Please design the moving rear part of a drone's starboard tailplane. Distances s run outboard along its hinge axis, which is swept 4°, from the tailplane's root.

- Fixed cove around the axis: radius 11.0 mm at the root, 4.8 mm at s = 399.
- Three fixed knuckles, 7 mm wide and 2.5 mm in radius, at s = 27, 188.5 and 373. A 2 mm rod goes through them from the root, and pliers must reach its end.
- The fin cap's side face, parallel to the centreline, lies at s = 0. The cove ends at s = 386.5.
- The trailing edge lies 73.6 mm behind the axis at the root and 29.6 mm at s = 399.
- Drive: a pushrod fork with a 2.5 mm slot and a 2.15 mm pin, at s = 197.5, 13.6 mm below the axis.

It moves 25° up and 15° down. At 25 m/s the hinge moment is about 0.1 N m. Ten a year, dry use.

This is a light, tapered fairing with a lever on it. Sintered PA12 makes the hollow skin, hinge slots and horn in one piece, and at 0.1 N m plastic is ample.

- The round nose is centred on the hinge axis and kept 0.8 mm inside the cove, so the gap stays even through the whole swing. Flat sides run back to a 1.1 mm trailing edge.
- Two hollows with 1.1 mm walls save weight; solid plastic stays around the hinge slots. A 4 mm passage along the span lets the powder out.
- Slots 7.8 mm wide give each knuckle 0.4 mm a side.
- The rod's bore is 2.3 mm, with a funnel at every mouth beyond the root pocket.
- The root end is cut parallel to the fin cap, 1.5 mm from it, with a 7 mm pocket round the rod for pliers.
- The horn is 2 mm thick to enter the fork. Its 2.35 mm hole lets the pin turn.

The part in CadQuery (millimetres):

```python
"""Elevator starboard. The origin lies on the hinge axis at s = 0, with y aft and z up. It is built as the port one, with s along x, and then mirrored, so in the finished part s runs along -x."""

import math
import cadquery as cq

# the tailplane's end sections: x, lead, chord, thick
ROOT = (40, 830, 283, 38)
TIP = (438, 983, 114, 14)
ENDS = (-8, 385)
PANEL_SKIN = 1.1
TRAILING_EDGE = 1.1
BOX_END = 0.68
HINGE = 0.74
HINGE_ROD = 2
KNUCKLE_W = 7
KNUCKLE_R = 2.5
KNUCKLE_IN = 12
GRIP_D, GRIP_L = 7, 6  # room for pliers round a hinge rod's end
LEAD_IN = 0.7
HORN_T = 2
HORN_DROP = 6.5
CLEVIS_FREE = 2.15
FAR = 700


def slab(x0, x1, y0, y1, z0, z1):
    return cq.Workplane("XY", origin=(x0, y0, z0)).box(x1 - x0, y1 - y0, z1 - z0, centered=False)


def rod(a, b, d):
    a, b = cq.Vector(a), cq.Vector(b)
    return cq.Solid.makeCylinder(d / 2, (b - a).Length, a, b - a)


def cone(a, b, d, end):
    a, b = cq.Vector(a), cq.Vector(b)
    return cq.Solid.makeCone(d / 2, end / 2, (b - a).Length, a, b - a)


def belt(s, *circles):
    """The outline of a belt laid anticlockwise round circles (y, z, r), across the hinge at s."""
    pairs = list(zip(circles, circles[1:] + circles[:1]))
    ways = [math.atan2(b[1] - a[1], b[0] - a[0]) - math.acos((a[2] - b[2]) / math.dist(a[:2], b[:2])) for a, b in pairs]

    def on(c, way):
        return c[0] + c[2] * math.cos(way), c[1] + c[2] * math.sin(way)

    path = cq.Workplane("YZ", origin=(s, 0, 0)).moveTo(*on(circles[0], ways[0]))
    for (a, b), way, then in zip(pairs, ways, ways[1:] + ways[:1]):
        middle = way + (then - way) % (2 * math.pi) / 2
        path = path.lineTo(*on(b, way)).threePointArc(on(b, middle), on(b, then))
    return path.close()


def skin(section, u, side=0):
    """The point at the part u of the chord: on the upper skin (1), the lower one (-1) or between them. Behind the wing box the skins are straight."""
    x, lead, chord, thick = section
    if u > BOX_END:
        edge = cq.Vector(x, lead + chord, side * TRAILING_EDGE / 2)
        return edge + (skin(section, BOX_END, side) - edge) * ((1 - u) / (1 - BOX_END))
    half = 5 * thick * (0.2969 * u ** 0.5 - 0.126 * u - 0.3516 * u ** 2 + 0.2843 * u ** 3 - 0.1015 * u ** 4) + u * TRAILING_EDGE / 2  # NACA four-digit
    return cq.Vector(x, lead + u * chord, side * half)


def hinge():
    """The frame of the panel's controls: x along the hinge line, y aft."""
    a, b = skin(ROOT, HINGE), skin(TIP, HINGE)
    return cq.Plane(origin=a, xDir=b - a, normal=(0, 0, 1))


def on_hinge(s, u, side):
    """That point of the skin in the hinge's frame, s along the hinge."""
    a, b = (hinge().toLocalCoords(skin(end, u, side)) for end in (ROOT, TIP))
    return a + (b - a) * ((s - a.x) / (b.x - a.x))


def nose_radius(s):
    return 0.985 * on_hinge(s, HINGE, 1).z


def knuckles(ends):
    return max(ends[0], 15) + KNUCKLE_IN, sum(ends) / 2, ends[1] - KNUCKLE_IN


def funnels(bore, *walls):
    """Lead-ins at both ends of each wall (from, to) that a hinge rod passes."""
    return [cone((s - way * 0.1, 0, 0), (s + way * (LEAD_IN + 0.1), 0, 0), bore + 2 * LEAD_IN + 0.2, bore - 0.2) for wall in walls for s, way in zip(wall, (1, -1))]


def control(ends):
    """A hollow elevator with its horn, in the hinge's frame."""

    def outline(s, wall):
        r, edge = nose_radius(s), on_hinge(s, 1, 0).y
        f = 1 - (wall + 0.6) / r if wall else 1 - TRAILING_EDGE / 2 / edge
        return belt(s, (0, 0, r - wall), (edge * f, 0, TRAILING_EDGE / 2)).val()

    def way(s):
        return s, 6 + nose_radius(s) / 2, 0

    pins = knuckles(ends)
    s = pins[1] + 9
    r = nose_radius(s)
    horn = (0, -r - HORN_DROP)
    hollows, notch = ((pins[0] + 6, pins[1] - 6), (s + 3, pins[2] - 6)), KNUCKLE_W / 2 + 0.4
    mouths = sorted([*ends, *hollows[0], *hollows[1], *(p + side * notch for p in pins for side in (1, -1))])

    part = cq.Workplane(obj=cq.Solid.makeLoft([outline(end, 0) for end in ends], True))
    for a, b in hollows:
        part = part.cut(cq.Workplane(obj=cq.Solid.makeLoft([outline(a, PANEL_SKIN), outline(b, PANEL_SKIN)], True)))
    part = part.cut(cq.Workplane(obj=rod(way(ends[0] - 1), way(ends[1] + 1), 4)))  # lets the powder out

    part = part.union(
        belt(s, (*horn, 2.6), (0.8 * r + 14, -0.3 * r, 0.5), (0.5 * r + 1, -0.7 * r, 0.5))
        .moveTo(*horn)
        .circle(CLEVIS_FREE / 2 + 0.1)
        .extrude(HORN_T / 2, both=True)
    )

    for p in pins:
        part = part.cut(slab(p - notch, p + notch, -30, KNUCKLE_R + 0.7, -30, 30))
    part = part.cut(cq.Workplane(obj=rod((ends[0] - 1, 0, 0), (ends[1] + 1, 0, 0), HINGE_ROD + 0.3)))
    for funnel in funnels(HINGE_ROD + 0.3, *zip(mouths[::2], mouths[1::2])):
        part = part.cut(cq.Workplane(obj=funnel))
    return part


def root_control(gap):
    """The panel's first control, cut off parallel to the root."""
    frame = hinge()
    sweep = math.degrees(math.atan2(frame.xDir.y, frame.xDir.x))
    root = (
        slab(0, ROOT[0] + gap, -FAR, 2 * FAR, -FAR, FAR)
        .translate(frame.origin * -1)
        .rotate((0, 0, 0), (0, 0, 1), -sweep)
    )
    grip = cq.Workplane(obj=rod((-GRIP_L, 0, 0), (gap + GRIP_L, 0, 0), GRIP_D))
    return control(ENDS).cut(root).cut(grip)


port = root_control(1.5)

result = port.mirror("YZ")
```
